The forearm of a 70 kg handling robot joins its roll drive to its wrist. Datum: root face, on the axis.

- Root: mating flange 170 mm with a 132 × 2 mm O-ring in its face, recess 124 mm and 5 mm deep, twelve M8 on 150 mm with their heads on the forearm, one 8 mm dowel on the same circle.
- Wrist face at 561 mm: mating flange 126 mm, spigot 84 mm and 4 mm long; twelve M8 on 106 mm, in four groups of three at 18° spacing, heads on the forearm; one 8 mm pin on that circle, 90° from the root dowel.
- A 42.4 mm shaft turns inside, full length.
- Hose guide: two M8 at 335 and 365 mm, on a seat 76 mm from the axis, 30° from the root dowel, away from the pin.
- Bending, at peak: 2.6 kN m at the root, 1.2 kN m at the wrist face. Twist 900 N m.
- IP67. Every kilogram loads the elbow drive. 150 a year.

Low weight and a long hollow point to A356, sand-cast lying down with a core; 150 a year would not pay for a die. The hose guide's two bosses lean 30° from the draw. Alone they would overhang by 7 mm and lock the pattern in the sand, so a web under both runs straight down from the edge of their seat to the tube. It adds 18 g, and spares two loose pieces in every mould.

The main tube is 126 mm outside with a 9 mm wall. At the root 2.6 kN m gives 2.6 × 10⁶ / 90,400 = 29 MPa. Toward the wrist the moment falls, so the tube narrows to a waist of 86 mm, where the stress is about the same.

The waist also makes room for the screws. Their 13 mm heads on the 106 mm circle start at a radius of 46.5 mm, and the waist ends at 43 mm. Four 12 mm ribs stiffen the wrist flange and stand between the screw groups.

The narrowest bore is 52 mm, which leaves 4.8 mm round the shaft. An O-ring groove in the wrist face keeps coolant out; at the root the ring lies in the mating flange. Three cast bosses rise to 76 mm: two carry the hose guide and one is spare. Their threads are blind, but the drill points of the guide's two holes end only 1.5 mm from the hollow, and a sand core can shift that far. The guide's screws must therefore go in with thread sealant. The spare hole ends 3.5 mm short.

The model, in build123d:

```python
"""Forearm, along x: its root face is at x = 295, its wrist face at x = 856, and the root dowel lies toward +z."""

import math
from typing import NamedTuple
from build123d import *

BRACKET = 6.35
WIDE_PLAY = 0.16
DOWEL = 8
CORD, GROOVE_WIDTH, GROOVE_DEPTH = 2, 2.7, 1.6  # O-rings on faces, squeezed 20%
LEAD = 0.8
PITCH = {4: 0.7, 5: 0.8, 6: 1, 8: 1.25, 10: 1.5, 12: 1.75, 14: 2, 16: 2, 20: 2.5}
TAP_DRILL = {4: 3.3, 5: 4.2, 6: 5, 8: 6.8, 10: 8.5, 12: 10.2, 14: 12, 16: 14, 20: 17.5}
CLEARANCE = {4: 4.5, 5: 5.5, 6: 6.6, 8: 9, 10: 11, 12: 13.5, 14: 15.5, 16: 17.5, 20: 22}
COUNTERBORE = {6: 11, 8: 15, 10: 18, 14: 23, 16: 27, 20: 34}
POINT = 0.3  # a 118 degree drill's point, in diameters
ADD = Mode.ADD
CUT = Mode.SUBTRACT


def xyz(axis, along, spot=(0, 0)):
    """A point from its place along an axis and its two other coordinates, in the order x, y, z."""
    place = "XYZ".index(axis)
    return Vector(*spot[:place], along, *spot[place:])


def across(axis, along):
    """The sketch plane across an axis."""
    return Plane(xyz(axis, along), x_dir=xyz(axis, 0, (1, 0)), z_dir=xyz(axis, -1 if axis == "Y" else 1))


def on(axis, along, spot=(0, 0), turn=0, way=1):
    """Places a round piece: its z along the axis (against it for way -1), turned about the axis."""
    return Plane(xyz(axis, along, spot), x_dir=xyz(axis, 0, polar(1, turn)), z_dir=xyz(axis, way)).location


def polar(radius, angle, centre=(0, 0)):
    return centre[0] + radius * math.cos(math.radians(angle)), centre[1] + radius * math.sin(math.radians(angle))


def circle_of(count, diameter, start=0, centre=(0, 0)):
    return [polar(diameter / 2, start + 360 * k / count, centre) for k in range(count)]


def arcs_of(middles, count, step, diameter):
    """Groups of holes on one circle."""
    return [polar(diameter / 2, middle + step * (k - (count - 1) / 2)) for middle in middles for k in range(count)]


def grid(us, vs):
    return [(u, v) for u in us for v in vs]


def oblong(u0, u1, v0, v1):
    return [(u0, v0), (u1, v0), (u1, v1), (u0, v1)]


def outline(corners, radius=0, inset=0):
    """A polygon, moved in by inset, with rounded corners."""
    with BuildSketch(mode=Mode.PRIVATE) as sketch:
        area = sum(a[0] * b[1] - a[1] * b[0] for a, b in zip(corners, [*corners[1:], corners[0]]))
        Polygon(*(corners if area > 0 else corners[::-1]), align=None)
        if inset:
            offset(amount=-inset, kind=Kind.INTERSECTION)
        if radius:
            fillet(sketch.vertices(), radius)
    return sketch.sketch


def slab(axis, shape, start, end, mode=ADD, radius=0, inset=0, taper=0):
    """Extrudes a sketch, or a list of corners, along an axis."""
    sketch = outline(shape, radius, inset) if isinstance(shape, list) else shape
    extrude(across(axis, start) * sketch, abs(end - start), dir=xyz(axis, end - start).normalized(), taper=taper, mode=mode)


def spun(profile):
    """A solid of revolution about z from (diameter, z) corners."""
    with BuildPart(mode=Mode.PRIVATE) as body:
        revolve(Plane.XZ * outline([(d / 2, z) for d, z in profile]), Axis.Z)
    return body.part


def turned(axis, profile, spot=(0, 0), mode=ADD):
    add(on(axis, 0, spot) * spun(profile), mode=mode)


def steps(start, *lengths):
    """One side of a stepped profile: from start, each diameter to its end."""
    corners = []
    for diameter, end in lengths:
        corners += [(diameter, start), (diameter, end)]
        start = end
    return corners


def seat(axis, diameter, mouth, floor, spot=(0, 0)):
    """A bore with a lead-in at its mouth."""
    lead = math.copysign(LEAD, floor - mouth)
    turned(axis, [(0, mouth), (diameter + 2 * LEAD, mouth), (diameter, mouth + lead), (diameter, floor), (0, floor)], spot, CUT)


class Holes(NamedTuple):
    """Drilled holes from a face; with thread, tapped that deep."""

    places: list  # z points out of the face
    diameter: float
    depth: float  # of the full diameter
    thread: float = 0
    thread_depth: float = 0
    pitch: float = 0

    def cut(self):
        sizes = [(self.thread, -self.thread_depth)] * bool(self.thread) + [(self.diameter, -self.depth)] * (self.thread_depth < self.depth)
        with Locations(*self.places):
            add(spun([(0, 0), *steps(0, *sizes), (0, -self.depth - POINT * self.diameter * (self.thread_depth < self.depth))]), mode=CUT)

    def threads(self):
        return [{"male": False, "d": self.thread, "pitch": self.pitch, "from": tuple(at.position), "to": tuple((at * Pos(0, 0, -self.thread_depth)).position)} for at in self.places]


def tapped(places, size, depth, through=False, pitch=0):
    pitch = pitch or PITCH[size]
    drill = TAP_DRILL[size] if pitch == PITCH.get(size) else size - pitch
    return Holes(places, drill, depth if through else depth + 2 * pitch, size, depth, pitch)


def spots_on(axis, along, spots, way=1):
    return [on(axis, along, spot, way=way) for spot in spots]


class Screws(NamedTuple):
    """A set of ISO 4762 cap screws; places lie on the tapped piece's face, z toward the heads."""

    places: list
    size: int
    length: int
    grip: float
    packing: float = 0  # a gasket or washer besides the grip
    thread: float = 0  # its depth, where a thin rim limits it

    def tapped(self, through=0):
        return tapped(self.places, self.size, through or self.thread or math.ceil(self.length - self.grip + 2 * PITCH[self.size]), bool(through))

    def clear(self):
        return Holes(self._replace(packing=0).heads(), CLEARANCE[self.size], self.grip)

    def heads(self):
        return [at * Pos(0, 0, self.grip + self.packing) for at in self.places]

    def moved(self, frame):
        return self._replace(places=[frame * at for at in self.places])

    def drill(self, counterbore=0):
        """The clearance holes, in the piece under the heads."""
        sizes = [(CLEARANCE[self.size], self.grip)] + ([(COUNTERBORE[self.size], self.grip + counterbore)] if counterbore else [])
        with Locations(*self.places):
            add(spun([(0, 0), *steps(0, *sizes), (0, self.grip + counterbore)]), mode=CUT)


class Pins(NamedTuple):
    """Dowels across a joint; places lie on the piece that they are pressed into, z pointing out of it."""

    places: list
    diameter: int = DOWEL
    length: int = 16
    sunk: int = 8
    diamond: bool = False

    def first(self):
        return self._replace(places=self.places[:1])

    def relieved(self, centre=(0, 0, 0)):
        """The last as a diamond pin, its x toward what places the piece: the first dowel, or a spigot about centre."""
        at = self.places[-1]
        way = Plane(at).to_local_coords(self.places[0].position if len(self.places) > 1 else Vector(centre))
        return self._replace(places=[at * Rot(0, 0, math.degrees(math.atan2(way.Y, way.X)))], diamond=True)

    def seats(self):
        return Holes(self.places, self.diameter, self.sunk + 1)

    def sockets(self, through=0):
        """The holes of the piece that is put on them."""
        return Holes([at * Rot(180, 0, 0) for at in self.places], self.diameter, through + 2 if through else self.length - self.sunk + 1)

    def moved(self, frame):
        return self._replace(places=[frame * at for at in self.places])


class ORing(NamedTuple):
    """An O-ring in a face; the z of its place points out of the grooved piece."""

    place: Location
    bore: float

    def walls(self):
        return self.bore + CORD - GROOVE_WIDTH, self.bore + CORD + GROOVE_WIDTH

    def groove(self):
        add(self.place * spun(oblong(*self.walls(), -GROOVE_DEPTH, 0)), mode=CUT)

    def middle(self):
        return self.place * Pos(0, 0, -GROOVE_DEPTH / 2)


ADAPTER_END = 295
ROOT_FLANGE = 22
ROOT = 170
ROOT_SPIGOT = 124
SPIGOT_LENGTH = 5
TUBE, TUBE_WALL, TUBE_END, WAIST, WAIST_X, FOREARM_THROAT, WRIST_JOINT, WRIST_FLANGE, WRIST_SPIGOT = 126, 9, 735, 86, 800, 52, 856, 18, 84
RIB, SPARE_BOSS, GUIDE_BOSSES, BOSS_TOP = 12, 372, (630, 660), 76
SPARE_THREAD, GUIDE_THREAD = 14, 16  # depths; no screw seals the spare hole, so it ends well short of the cored room
GUIDE_TURN = 30
HOSE_GUIDE = Rot(GUIDE_TURN, 0, 0)
GUIDE_SEAT = polar(BOSS_TOP, 90 + GUIDE_TURN)
GUIDE_EDGE = polar(12, 180 + GUIDE_TURN, GUIDE_SEAT)
GUIDE_WEB = [(0, 0), GUIDE_SEAT, GUIDE_EDGE, (GUIDE_EDGE[0], 0)]  # fills the undercut of the leaning bosses, so that the pattern draws along z
ROOT_SCREWS = Screws(spots_on("X", ADAPTER_END, circle_of(12, 150, 15)), 8, 40, ROOT_FLANGE)
WRIST_SCREWS = Screws(spots_on("X", WRIST_JOINT, arcs_of((45, 135, 225, 315), 3, 18, 106), -1), 8, 35, WRIST_FLANGE)
ROOT_PIN = Pins([on("X", ADAPTER_END, (0, 75))])
WRIST_PIN = Pins([on("X", WRIST_JOINT, (53, 0), way=-1)])
HOSE_GUIDE_SCREWS = Screws(spots_on("Z", BOSS_TOP, grid(GUIDE_BOSSES, [0])), 8, 20, BRACKET)
FOREARM_BOSSES = [on("Z", BOSS_TOP, (SPARE_BOSS, 0)), *HOSE_GUIDE_SCREWS.moved(HOSE_GUIDE).places]
TIP_RING = ORing(on("X", WRIST_JOINT), 88)
FOREARM_START = ADAPTER_END - SPIGOT_LENGTH + 1
FOREARM_ROOM = [(0, FOREARM_START - 5), (TUBE - 2 * TUBE_WALL, FOREARM_START - 5), (TUBE - 2 * TUBE_WALL, TUBE_END - 4), (WAIST - 2 * TUBE_WALL - 6, WAIST_X - 4), (FOREARM_THROAT, WRIST_JOINT - WRIST_FLANGE), (FOREARM_THROAT, WRIST_JOINT + 5), (0, WRIST_JOINT + 5)]


def forearm_body():
    root, flange = ADAPTER_END + ROOT_FLANGE, WRIST_JOINT - WRIST_FLANGE
    with BuildPart() as body:
        with BuildSketch():
            with BuildLine():
                Polyline((TUBE_END, TUBE / 2), (root + 4, TUBE / 2), (root, TUBE / 2 + 4), (root, ROOT / 2 - 2), (root - 2, ROOT / 2), (ADAPTER_END, ROOT / 2), (ADAPTER_END, (ROOT_SPIGOT - WIDE_PLAY) / 2), (FOREARM_START, (ROOT_SPIGOT - WIDE_PLAY) / 2),
                         (FOREARM_START, 0), (WRIST_JOINT, 0), (WRIST_JOINT, TUBE / 2), (flange + 2, TUBE / 2), (flange, TUBE / 2 - 2), (flange, WAIST / 2), (WAIST_X, WAIST / 2))
                Spline((WAIST_X, WAIST / 2), (TUBE_END, TUBE / 2), tangents=((-1, 0), (-1, 0)))
            make_face()
        revolve(axis=Axis.X)
        for axis in "YZ":
            slab(axis, oblong(TUBE_END - 5, flange + 5, 3 - TUBE / 2, TUBE / 2 - 3), -RIB / 2, RIB / 2)
        with Locations(*FOREARM_BOSSES):
            Cylinder(12, BOSS_TOP / 2, align=(Align.CENTER, Align.CENTER, Align.MAX))
        slab("X", GUIDE_WEB, GUIDE_BOSSES[0] - 13, GUIDE_BOSSES[1] + 13)  # 1 beyond the bosses at each end
    return body.part


FOREARM_BOSS_HOLES = [tapped(FOREARM_BOSSES[:1], HOSE_GUIDE_SCREWS.size, SPARE_THREAD), tapped(FOREARM_BOSSES[1:], HOSE_GUIDE_SCREWS.size, GUIDE_THREAD)]
FOREARM_REAMED = [ROOT_PIN.sockets(), WRIST_PIN.sockets()]

with BuildPart() as forearm:
    add(forearm_body())
    turned("X", FOREARM_ROOM, mode=CUT)
    seat("X", WRIST_SPIGOT, WRIST_JOINT, WRIST_JOINT - SPIGOT_LENGTH)
    TIP_RING.groove()
    ROOT_SCREWS.drill()
    WRIST_SCREWS.drill()
    for holes in (*FOREARM_BOSS_HOLES, *FOREARM_REAMED):
        holes.cut()

result = forearm.part
```
